Shuts the flap of an outdoor socket, whichever way up the panel is. Datum: the hinge pin's axis, with the flap shut; "below" is towards the socket's axis.
- Room: round a spacer 10 across and 17 long, in a pocket 17.8 wide.
- Flap side: a shelf 6.9 below the pin, running 10 forward.
- Body side: a barrel of R25.4, its axis 33.6 below the pin; there is space to rest on it behind the pin, up to 8.9 off the middle.
- The flap turns 112 degrees.
- Moment: seal and friction need about 80 N mm shut. The finger, 63 from the pin, may feel 6 N at most, so 378 N mm open.
- Wet, -25 to 40 °C; 100,000 a year.

The moment may only rise from 80 to 378 N mm over 112 degrees, so the spring must be soft and well wound up before fitting. That means many turns.

Stainless 301 wire of 1.4 is coiled so that, with the flap 64 degrees open, the mean diameter is 12.4 and there are just over 11 turns. Counting the legs, the rate is about 1.42 N mm per degree. Fitted with 95 degrees of preload it gives 135 N mm shut and, at 207 degrees, about 295 open: 4.7 N at the finger. The wire then sees 32 × 295 / (π × 1.4³) = 1,095 MPa, high enough to need a life test.

The coil is 17.2 long in the 17.8 pocket and 11 inside, so it still clears the 10 mm spacer when wound tighter. One straight leg, 9.5 long, lies on the flap's shelf. The other, about 15 long, rests on the barrel.

CAD program (CadQuery, mm):

```python
"""Lid spring, drawn wound as it sits with the flap 64 degrees open, not free.

Z is the pin's axis, from the wire's middle at the coil's flap end.
On the flap's side, +X is below the pin and -Y is forward.
"""

from math import cos, radians, sin, sqrt, tan
import cadquery as cq

DRAFT = 0.6
SLOPE = tan(radians(DRAFT))
FLANGE_T = 7.5
RIM = 46
COLLAR_R, COLLAR_L = 25.1, 10
HINGE_Y = 33.6
LID_POSE = 64
POCKET_END = 10
WIRE, COIL_R, COILS, COIL_PITCH = 1.4, 6.2, 11, 1.42
LID_LEG = POCKET_END - 0.5
LEG_DIP = 10
COIL_ANGLE = 360 * COILS + LID_POSE - LEG_DIP
COIL_L = COIL_PITCH * COIL_ANGLE / 360
LEG_SEAT = sqrt((COLLAR_R + (RIM - FLANGE_T - COLLAR_L) * SLOPE + WIRE / 2) ** 2 - (COIL_L / 2) ** 2)
HOUSING_LEG = (HINGE_Y - COIL_R * cos(radians(LEG_DIP)) - LEG_SEAT) / sin(radians(LEG_DIP))


def polar(r, angle, along=0):
    """The point at r and angle, moved along the tangent there."""
    a = radians(angle)
    return r * cos(a) - along * sin(a), r * sin(a) + along * cos(a)


coil = cq.Wire.makeHelix(COIL_PITCH, COIL_L, COIL_R).Edges()[0]
lid_leg = cq.Edge.makeLine(cq.Vector(COIL_R, -LID_LEG, 0), coil.startPoint())
housing_leg = cq.Edge.makeLine(
    coil.endPoint(), cq.Vector(*polar(COIL_R, COIL_ANGLE, HOUSING_LEG), COIL_L)
)
path = cq.Wire.assembleEdges([lid_leg, coil, housing_leg])

spring = (
    cq.Workplane("ZX", origin=(COIL_R, -LID_LEG, 0))
    .circle(WIRE / 2)
    .sweep(path, transition="transformed")
)

result = spring
```
